A 57 N table tennis robot hangs on a table's end by this hinged piece. Datum: hinge axis, in use; u toward the table, v up, x across.

Requirements:
- Hinge: M6 bolt along x between posts 92.8 apart; 60 N at each end.
- Stop: a central rib on the robot, 13 wide, its face at u 11, v -54 to -49, pushes with 105 N. Swung up by 90°, the piece rests on the robot's top, 11 above the axis.
- Table: a 2 mm pad under this piece lies on the top, pad face at v 22.5. The top's edge carries 100 N.
- Legs: two 12 mm tubes along v at x ±30, u 19.5, entering from below and ending at v 18. Each brings 4.1 N m and a downward pull of 22 N, and turns by 24° about itself between stops. A 3 mm pin at v -43 stands 8 out of each tube, and swings from straight toward the table to 24° outward.
- Indoors; 10,000 a year.

The load is steady for hours, so I choose glass-filled nylon, PA6-GF30, which creeps less than plain plastics. Moulding joins lip, leg sockets and hinge in one piece.

The body is a box 89 wide and 96 high with walls of 2.5 to 3 mm, open toward the robot. Each leg passes its lower wall and an inner wall 66 mm higher, so 4.1 N m becomes only 62 N at each bore. The bores are 12.4 for a 12 mm tube. Wedge-shaped slots let the pins swing by 24° and stop them at both ends; their lower edges hold the legs against the pull of 22 N. A rib down the middle backs the lower wall where the robot's stop pushes.

The lip reaches 73 mm over the table and is 3.6 thick at its root. Six ribs on its upper side tie it to the block and leave the underside flat for the pad. Lugs 3 mm thick carry 12 mm bosses that fill the gap between the posts.

The part in CadQuery (millimetres):

```python
"""Mount block, about its hinge axis: x across, y is the brief's v and z its u."""

import math
import cadquery as cq

WALL = 2.5
DRAFT = 0.6
CLEAR = {2.2: 2.5, 2.5: 2.8, 2.9: 3.2, 3: 3.4, 3.5: 3.9, 4: 4.2, 5: 5.4, 6: 6.3}
TUBE_D = 12
MOUNT_HALF = 44.5
LUG_T = 3
BLOCK_FRONT, BLOCK_MID, BLOCK_BACK, BLOCK_LOW, BLOCK_TOP = -54, 12, 42, 11, 29.5
LIP_Y = 24.5
LIP_T = 3.6
LIP_TOP = 103
LIP_R = 35
LIP_DRAFT = 0.55
LUG_X = 46.3
LEG_X = 30
LEG_Z = 19.5
LEG_SPREAD = 24
LEG_PIN_Y = -43


def sin(angle):
    return math.sin(math.radians(angle))


def cos(angle):
    return math.cos(math.radians(angle))


def tan(angle):
    return math.tan(math.radians(angle))


def polar(radius, angle):
    return radius * cos(angle), radius * sin(angle)


def wedge(low, high):
    """A six-sided solid between two level rectangles (x0, x1, y0, y1, z)."""
    x0, x1, y0, y1, z = low
    u0, u1, v0, v1, top = high
    return cq.Workplane("YZ", origin=(x0, y0, z)).wedge(
        y1 - y0, top - z, x1 - x0, v0 - y0, u0 - x0, v1 - y0, u1 - x0, centered=False
    )


def hanging(x0, x1, y0, y1, z0, z1):
    """A rectangle drawn down from z0 to z1, narrowing by the draft."""
    t = (z0 - z1) * tan(DRAFT)
    return wedge((x0 + t, x1 - t, y0 + t, y1 - t, z1), (x0, x1, y0, y1, z0))


SIDES = (-1, 1)


def mount_box(inset, radius, height):
    """The block's rounded rectangle, set in all round, drawn up from its low side."""
    profile = (
        cq.Sketch()
        .rect(2 * (MOUNT_HALF - inset), BLOCK_BACK - BLOCK_FRONT - 2 * inset)
        .vertices()
        .fillet(radius)
    )
    return (
        cq.Workplane("XY", origin=(0, (BLOCK_FRONT + BLOCK_BACK) / 2, BLOCK_LOW))
        .placeSketch(profile)
        .extrude(height, taper=DRAFT)
    )


def make_mount_block():
    block = mount_box(0, 3, BLOCK_TOP - BLOCK_LOW).cut(mount_box(3, 1, BLOCK_TOP - WALL - BLOCK_LOW))
    block = block.union(hanging(-MOUNT_HALF + 2, MOUNT_HALF - 2, BLOCK_MID, BLOCK_MID + 3, BLOCK_TOP - 1, BLOCK_LOW))
    block = block.union(hanging(-1.5, 1.5, BLOCK_FRONT + 2, BLOCK_BACK - 2, BLOCK_TOP - 1, BLOCK_LOW))

    # Hinge lugs
    lug = (
        cq.Workplane("YZ")
        .moveTo(-18, BLOCK_LOW)
        .lineTo(*polar(8, 215))
        .threePointArc(polar(8, 287.5), (8, 0))
        .lineTo(8.5, BLOCK_LOW)
        .close()
        .extrude(MOUNT_HALF, both=True)
    )
    for side in SIDES:
        x0, x1 = sorted((side * (MOUNT_HALF - LUG_T), side * MOUNT_HALF))
        block = block.union(lug.intersect(hanging(x0, x1, -20, 20, BLOCK_LOW, -9)))
        boss = (
            cq.Workplane("YZ", origin=(side * (MOUNT_HALF - 1), 0, 0))
            .circle(6)
            .extrude(side * (LUG_X - MOUNT_HALF + 1))
        )
        block = block.union(boss)

    # Lip, with ribs on the side that is up in use
    taper = (LIP_TOP - BLOCK_TOP) * tan(LIP_DRAFT)
    lip = (
        cq.Workplane("XZ")
        .polyline([
            (-MOUNT_HALF + 0.2, BLOCK_TOP - 1),
            (MOUNT_HALF - 0.2, BLOCK_TOP - 1),
            (MOUNT_HALF - 1, LIP_TOP),
            (-MOUNT_HALF + 1, LIP_TOP),
        ])
        .close()
        .extrude(-BLOCK_BACK)
        .edges("|Y and >Z")
        .fillet(LIP_R)
    )
    block = block.union(lip.intersect(wedge(
        (-50, 50, LIP_Y, LIP_Y + LIP_T, BLOCK_TOP - 1),
        (-50, 50, LIP_Y + taper, LIP_Y + LIP_T - taper, LIP_TOP),
    )))
    for x in range(-30, 31, 12):
        block = block.union(wedge(
            (x - 1.3, x + 1.3, LIP_Y + 2, BLOCK_BACK - 1, BLOCK_TOP - 1),
            (x - 0.7, x + 0.7, LIP_Y + 2, LIP_Y + LIP_T, LIP_TOP - 12),
        ))

    # Cross holes for the legs' tubes and the hinge
    tubes = (
        cq.Workplane("XZ", origin=(0, BLOCK_MID + 4, 0))
        .pushPoints([(side * LEG_X, LEG_Z) for side in SIDES])
        .circle((TUBE_D + 0.4) / 2)
        .extrude(70)
    )
    hinge = cq.Workplane("YZ").circle(CLEAR[6] / 2).extrude(70, both=True)
    block = block.cut(tubes).cut(hinge)

    # Slots in which the legs' pins swing
    for side in SIDES:
        swing = (
            cq.Workplane("XZ", origin=(side * LEG_X, LEG_PIN_Y, LEG_Z))
            .polyline([
                (-1.6 * side, 0),
                (-1.6 * side, 14),
                (side * (14 * tan(LEG_SPREAD) + 1.6 / cos(LEG_SPREAD)), 14),
                (side * 1.6 / cos(LEG_SPREAD), 0),
            ])
            .close()
            .extrude(1.7, both=True)
        )
        block = block.cut(swing)
    return block


result = make_mount_block()
```
